Behind the latch side of a cabinet front, something has to stop the door, catch its bolt and stiffen the sheet round the opening. Measure sideways from the opening's centreline, up from its middle and back from the front sheet's rear face. The opening is 341 x 627 mm and the door 337 mm wide. The bolt is 24 mm tall, centred 16.6 mm below the middle and 21.5 to 30.5 mm back; it leaves its housing, which ends at 112.7 mm, and reaches 118.5 mm. Two clamp seats, 48 mm tall, are welded on from 120 to 220 mm out, centred 277.5 mm above and below; their 12 mm screw heads must be reached from the front anywhere between 144 and 162 mm. Each clamp pulls back with 324 N net. End rails start 302 mm from the middle and end at 328 mm; from 139 to 180 mm out they have no face, and their web is notched 4 mm deep, so that this part can pass. The box's flange begins at 235 mm. 20,000 a year.

I make it from 1.2 mm DC01, pierced and sheared in a die and then bent on a brake. The wall stands at 115 mm, so the bolt reaches 3.5 mm past its near face, and the door overlaps the rail by 53.5 mm. The bolt's hole is 11 x 27 mm, with 0.5 mm of play ahead of the bolt so that it can spring in. A 7 mm lip at 45 degrees stiffens the wall's free edge.

The face is 105 mm wide only where the seats need it. Between them it narrows to 68 mm, which still backs the opening's edge by 12.5 mm and takes off about 0.18 kg. Slots 13 mm wide and 31 mm long give access to the screw heads. At each end a 40 mm tab runs on to 328 mm and backs the opening's corner. The rail is fitted end for end, so its bolt hole is cut above the middle.

CAD program (CadQuery, mm):

```python
"""Latch rail. x = 0 is the wall's near face, 115 mm from the opening's centreline; x grows outward."""

from math import cos, radians, sin, tan
import cadquery as cq

SHEET = 1.9
RAIL_T, RAIL_X, RAIL_Z, RAIL_DEPTH = 1.2, 115, 302, 37  # 18 gauge
RAIL_W, WAIST_W, CORNER_W, LIP, LIP_ANGLE = 105, 68, 40, 7, 45
END_FACE_L = 278
END_RAIL_W = 26
RAIL_GAP = 0.5
RAIL_L = 2 * (RAIL_Z + END_RAIL_W)
WALL_L = 2 * (RAIL_Z - RAIL_GAP)
CORNER_X = END_FACE_L / 2 + RAIL_GAP + CORNER_W / 2
STRIKE_W, STRIKE_H, STRIKE_PLAY = 11, 27, 0.5
CLAMP_PITCH = 555
SCREW_X = 162
CLAMP_SLIDE = 18
HEAD_SLOT_W = 13
SEAT_W = 48
SLOT_X = SCREW_X - CLAMP_SLIDE / 2
FLOOR_Y = 21
WALL = 2
BODY_Y = FLOOR_Y + WALL
PIVOT_Y = 2.8
PIVOT_Z = -17
SWING = 26
FINGER_Y = 26.3
FINGER_Z = -22
BOLT_T = 9
BOLT_PLAY = 0.35


def swung(y, z):
    """Where a point of the handle lies when the handle is pulled."""
    dy, dz, a = y - PIVOT_Y, z - PIVOT_Z, radians(SWING)
    return PIVOT_Y + dy * cos(a) - dz * sin(a), PIVOT_Z + dy * sin(a) + dz * cos(a)


FINGER_RISE = swung(FINGER_Y, FINGER_Z)[1] - FINGER_Z
BOLT_Y, BOLT_Z = BODY_Y + BOLT_PLAY + BOLT_T / 2, FINGER_Z + FINGER_RISE / 2
STRIKE_Y = BOLT_Y - BOLT_T / 2 - STRIKE_PLAY + STRIKE_W / 2


def step(point, length, angle):
    return point[0] + length * cos(radians(angle)), point[1] + length * sin(radians(angle))


def front(x=0):
    """A workplane that faces the user; negative amounts extrude rearward."""
    return cq.Workplane("XZ", origin=(x, 0, 0))


def bends(*points):
    """The long edges that run through these points of the profile."""
    first, second = (cq.selectors.NearestToPointSelector((x, y, 0)) for x, y in points)
    return first + second


def side_rail(waist):
    """Door stop, wall and sloping lip. The face is wide under the seats, and a tab backs each corner of the gap."""
    miter = RAIL_T / 2 * tan(radians(LIP_ANGLE / 2))
    lip_inside = (0, RAIL_DEPTH - miter)
    lip_outside = (RAIL_T, RAIL_DEPTH + miter)
    tip = step((RAIL_T / 2, RAIL_DEPTH), LIP, 90 + LIP_ANGLE)
    strip = (
        cq.Workplane("XY", origin=(0, 0, -WALL_L / 2))
        .polyline(
            [
                (RAIL_W, 0),
                (0, 0),
                lip_inside,
                step(tip, -RAIL_T / 2, LIP_ANGLE),
                step(tip, RAIL_T / 2, LIP_ANGLE),
                lip_outside,
                (RAIL_T, RAIL_T),
                (RAIL_W, RAIL_T),
            ]
        )
        .close()
        .extrude(WALL_L)
        .edges(bends((0, 0), lip_outside))
        .fillet(2 * RAIL_T)
        .edges(bends((RAIL_T, RAIL_T), lip_inside))
        .fillet(RAIL_T)
    )
    tabs = front(CORNER_X - RAIL_X).rect(CORNER_W, RAIL_L).extrude(-RAIL_T)
    recess = front(WAIST_W).rect(RAIL_W, waist, centered=(False, True)).extrude(-RAIL_T)
    slots = (
        front(SLOT_X - RAIL_X)
        .pushPoints([(0, -CLAMP_PITCH / 2), (0, CLAMP_PITCH / 2)])
        .slot2D(CLAMP_SLIDE + HEAD_SLOT_W, HEAD_SLOT_W)
        .extrude(-RAIL_T)
    )
    return strip.union(tabs).cut(recess).cut(slots)


strike = (
    cq.Workplane("YZ", origin=(0, STRIKE_Y - SHEET, -BOLT_Z))  # the rail is fitted end for end
    .rect(STRIKE_W, STRIKE_H)
    .extrude(RAIL_T)
)

result = side_rail(CLAMP_PITCH - SEAT_W).cut(strike)
```
